Job: the removable front skin of a manikin's trunk, 200 a year. Datum: waist axis on the midline; x to the head, y to the right, z to the front, mm.

It lies on a hard trunk about 300 wide, widest near z 10. Through an opening 256 wide, ribs and breastbone sink 60 in compressions, and the ribs rise 15 in breathing.

These pass through it:
- six contact sockets with 16 mm flanges, 2.5 high, which must end flush: x 402, y ±127; x 402, y 80; x 120, z 36 on both flanks; x 180, z 49 on the left
- six fixing buttons with 8 mm shanks, on both flanks: x 65, z 20; x 235, z 42; x 325, z 38
- a drain site on each flank with a 37 mm rim: x 275, z 12.

The shoulders are balls of 52 radius at x 385, y ±208, z 0. Staff take the skin off often and wipe it with disinfectant.

Nothing ties the skin to the ribs. In a compression the hands press it down with the breastbone, and it spans from there to both sides of the opening, a way no longer than the arch that it had. Toward the belly, which stays up, that adds about 20 mm to its length of 372 mm. In breathing the ribs lift it, which adds about 20 mm to some 400 mm between the flank buttons. Either way it stretches by some 5%, many times a minute. Silicone takes this and the disinfectant, and is pressed over a core of the trunk's form.

The skin is 2.5 mm thick, the same as the socket flanges, so contacts lie flush. It reaches from x 42 to 414. Its lower edge runs at z 12, close to the widest line of the trunk. Below that line it would hook under the body, and be harder to mould and to take off.

At the shoulders the edge rises to z 34. At z 12 the ball would come within 1 mm of the skin; at 34 it is some 12 mm away.

Socket holes are 16.2 mm and button holes 8 mm. The drain sites lie on the edge, so they become open notches of 38 mm diameter. Nipples and navel are moulded in as landmarks.

The model, in CadQuery:

```python
"""Chest skin."""

import math
import cadquery as cq

PLAY = 0.1
# x, then the least and greatest y, the least and greatest z, and the exponent of the section
TORSO = ((-88, -144, 144, -88, 88, 2.6), (0, -144, 144, -88, 88, 2.6), (45, -146, 146, -100, 90, 2.8), (130, -150, 150, -104, 110, 3),
         (250, -154, 154, -104, 130, 3), (330, -154, 154, -104, 122, 3), (385, -154, 154, -98, 94, 3), (420, -151, 151, -86, 67, 2.8),
         (450, -120, 120, -70, 45, 2.4), (478, -66, 66, -54, 28, 2.2))
TORSO_ENDS = (88, 10)  # lengths of the rounded ends
COUNT, STEP = 40, 12  # points round a section, and the distance between sections
SKIN = 2.5
ECG_STUDS, SHOCK_STUDS = ((402, -48), (402, 48), (120, -72), (120, 72)), ((402, 29), (180, -70))
STUD_HEAD = 16
SKIN_BUTTONS = tuple((x, angle) for x in (65, 235, 325) for angle in (-76, 76))
SKIN_X, SKIN_Z = (42, 414), 12
SKIN_ARMHOLE = (345, SKIN_Z), (365, 34)  # the skin's edge rises between these points
NIPPLE, NAVEL_X = (280, 100), 85
DRAINS = ((275, -90), (275, 90))
DRAIN_D = 32
RIM = 2.5
DRAIN_NOTCH = DRAIN_D + 2 * RIM + 1  # in the chest skin


def turned(*profile):
    """A round piece from its outer profile (radius, z), with z rising."""
    points = [(0, profile[0][1]), *profile, (0, profile[-1][1])]
    return cq.Workplane("XZ").polyline(points).close().revolve(360, (0, 0), (0, 1))


def placed(piece, plane):
    return cq.Workplane(obj=piece.val().moved(cq.Location(plane)))


def blend(rows, x):
    """The row at x, on curves that pass through the given rows and never overshoot them."""
    k = min(max(sum(r[0] <= x for r in rows) - 1, 0), len(rows) - 2)

    def rate(j, i):
        near = rows[max(j - 1, 0):j + 2]
        p, q = [(b[i] - a[i]) / (b[0] - a[0]) for a, b in (near[:2], near[-2:])]
        return 2 * p * q / (p + q) if p * q > 0 else 0

    h = rows[k + 1][0] - rows[k][0]
    t = (x - rows[k][0]) / h
    return [
        (1 + 2 * t) * (1 - t) ** 2 * rows[k][i]
        + t * (1 - t) ** 2 * h * rate(k, i)
        + t * t * (3 - 2 * t) * rows[k + 1][i]
        + t * t * (t - 1) * h * rate(k + 1, i)
        for i in range(1, len(rows[0]))
    ]


def section(x, angles):
    """Points of the torso's surface at x, at degrees round from its front toward +y."""
    y0, y1, z0, z1, n = blend(TORSO, x)
    size = 1
    for depth, gone in zip(TORSO_ENDS, (x - TORSO[0][0], TORSO[-1][0] - x)):
        if 0 < gone < depth:
            size *= math.sqrt(1 - (1 - gone / depth) ** 2)
    points = []
    for a in angles:
        c, s = math.cos(math.radians(a)), math.sin(math.radians(a))
        r = size / (abs(s) ** n + abs(c) ** n) ** (1 / n)
        points.append(cq.Vector(x, (y0 + y1 + (y1 - y0) * r * s) / 2, (z0 + z1 + (z1 - z0) * r * c) / 2))
    return points


def spot(x, angle=0, out=0):
    """A plane on the torso's surface, with z pointing out of it."""
    before, at, after = section(x, (angle - 0.1, angle, angle + 0.1))
    along = section(x + 0.1, [angle])[0] - section(x - 0.1, [angle])[0]
    normal = along.cross(after - before).normalized()
    x_dir = cq.Vector(1, 0, 0) - normal * normal.x
    return cq.Plane(at + normal * out, x_dir, normal)


def front_spot(x, y, out=0):
    _, half, _, _, n = blend(TORSO, x)
    return spot(x, math.degrees(math.atan2(y / half, (1 - abs(y / half) ** n) ** (1 / n))), out)


def hull(inset=0):
    """The solid of the torso, lofted through even sections; inset moves its surface inward."""
    first, last = TORSO[0][0] + TORSO_ENDS[0] / 250, TORSO[-1][0] - TORSO_ENDS[1] / 250
    fine = [first + (last - first) * (1 - math.cos(math.pi * k / 200)) / 2 for k in range(201)]
    rims = [section(x, (0, 90, 180, 270)) for x in fine]
    run = [0]
    for a, b in zip(rims, rims[1:]):
        run.append(run[-1] + sum((p - q).Length for p, q in zip(a, b)) / 4)
    count = round(run[-1] / STEP)
    stations = [first]
    for k in range(1, count):
        s = run[-1] * k / count
        i = sum(r <= s for r in run) - 1
        stations.append(fine[i] + (fine[i + 1] - fine[i]) * (s - run[i]) / (run[i + 1] - run[i]))
    stations.append(last)

    angles = [360 * k / COUNT - 180 for k in range(COUNT)]
    net = [section(x, angles) for x in stations]
    wires = []
    for i, ring in enumerate(net):
        before, after = net[max(i - 1, 0)], net[min(i + 1, count)]
        moved = [
            p - (after[k] - before[k]).cross(ring[(k + 1) % COUNT] - ring[k - 1]).normalized() * inset
            for k, p in enumerate(ring)
        ]
        if i in (0, count):  # a closed end moves in
            x = stations[i] + inset * (-1 if i else 1)
            moved = [cq.Vector(x, p.y, p.z) for p in moved]
        edge = cq.Edge.makeSpline(moved, periodic=True, parameters=list(range(COUNT + 1)))
        wires.append(cq.Wire.assembleEdges([edge]))
    return cq.Workplane(obj=cq.Solid.makeLoft(wires))


def chest_skin_edge(start, end):
    """The skin's lower edge as seen from the flank: x, z."""
    return (start, SKIN_Z), *SKIN_ARMHOLE, (end, SKIN_ARMHOLE[1][1])


def chest_skin_extent():
    """The room that the chest skin takes, less its armholes and the holes of studs, buttons and drain inserts."""
    room = (
        cq.Workplane("XZ")
        .polyline([*chest_skin_edge(*SKIN_X), (SKIN_X[1], 160), (SKIN_X[0], 160)])
        .close()
        .extrude(180, both=True)
    )
    for places, d in (
        (ECG_STUDS + SHOCK_STUDS, STUD_HEAD + 2 * PLAY),
        (SKIN_BUTTONS, 8),
        (DRAINS, DRAIN_NOTCH),
    ):
        for x, angle in places:
            room = room.cut(cq.Workplane(spot(x, angle, -2)).circle(d / 2).extrude(7))
    return room


skin = hull(-SKIN)
for y in (-NIPPLE[1], NIPPLE[1]):
    nipple = turned((15, -1.6), (11, 0.6), (4.5, 1.2), (2, 3.2))
    skin = skin.union(placed(nipple, front_spot(NIPPLE[0], y, SKIN)))
navel = turned((4, -1), (9, 1))
skin = skin.cut(placed(navel, spot(NAVEL_X, 0, SKIN)))
skin = skin.cut(hull())

result = skin.intersect(chest_skin_extent())
```
